- Holds the fixed stator inside the spinning drum of a combat robot's weapon.
- Datum: inner face of the right upright, on the spin axis; z points into the drum.
- Four M3 screws come through the upright at 12.5 mm before and behind the axis and 9.5 mm above and below it.
- A fixed 10 mm shaft runs through and clamps everything on it endwise, from a metal sleeve at z = 0 to a bearing's inner ring at z = 38.
- Stator: 13 mm bore, from z = 13 to 33; its coils reach 3.5 mm beyond each end, and are 16.6 mm across inside.
- The drum's open end turns at z = 8.5. Its mouth, inside the magnet ring, is 32.4 mm across.
- Three 2.4 mm leads leave the coils towards the upright, 6 to 8 mm behind the axis and 5.8 to 11 mm below it. Cooling air needs a way too.
- Motor torque: 0.18 N m at most.
- Three a year.

This is a tube on a four-armed foot. The arms follow the screw cross, and the windows between them pass leads and air. At 8.5 mm wide, they clear the nearest lead by about 0.3 mm.

The foot is 34 mm across, too wide to enter the drum, so it must end before z = 8.5. At 7 mm thick it stays 1.5 mm clear and gives each M3 screw 7 mm of thread.

A 14 mm step ends at z = 13 and sets the stator's place. Beyond it the tube is 12.95 mm across, with 0.05 mm for the bond. It runs on to z = 38, so that the shaft's clamp passes through the tube and not through the stator. Its wall is only 1.5 mm, which is why I use 7075.

The carrier is turned from bar with its bore, then the windows are milled and the arms tapped. It is anodised.

The model, in CadQuery:

```python
"""Stator carrier. Four arms against the upright, and a tube for the stator that ends on the first bearing's inner ring."""

import cadquery as cq

RAIL_Y = 40
SHAFT_LEAD_IN = 0.5
BOND = 0.05
STATOR_BORE = 13
STATOR_Y = -27
BEARING_Y = -2
SHAFT_D = 10
TUBE_EDGE = 0.3
CARRIER_D, CARRIER_T, CARRIER_ARM_W, CARRIER_ROOT_R = 34, 7, 8.5, 3
CARRIER_STEP_D = 14
STATOR_SCREWS = [(12.5, 0), (0, 9.5), (-12.5, 0), (0, -9.5)]
CARRIER_L = BEARING_Y + RAIL_Y


def carrier_cross():
    w = CARRIER_ARM_W
    return (
        cq.Workplane("XY")
        .rect(CARRIER_D + 2, w)
        .extrude(CARRIER_T)
        .union(cq.Workplane("XY").rect(w, CARRIER_D + 2).extrude(CARRIER_T))
        .edges("|Z")
        .edges(cq.selectors.BoxSelector((-w, -w, -1), (w, w, CARRIER_T + 1)))
        .fillet(CARRIER_ROOT_R)
        .intersect(cq.Workplane("XY").circle(CARRIER_D / 2).extrude(CARRIER_T))
    )


def shaft_bore(body):
    """Cuts the way for the spinner's shaft, with its lead-in."""
    return (
        body.faces("<Z")
        .workplane(origin=(0, 0, 0))
        .cskHole(SHAFT_D, SHAFT_D + 2 * SHAFT_LEAD_IN, 90)
    )


carrier = (
    carrier_cross()
    .union(cq.Workplane("XY").circle(CARRIER_STEP_D / 2).extrude(STATOR_Y + RAIL_Y))
    .union(cq.Workplane("XY").circle((STATOR_BORE - BOND) / 2).extrude(CARRIER_L))
    .faces(">Z")
    .edges()
    .chamfer(TUBE_EDGE)
)
carrier = shaft_bore(carrier).pushPoints(STATOR_SCREWS).hole(3)

result = carrier
```
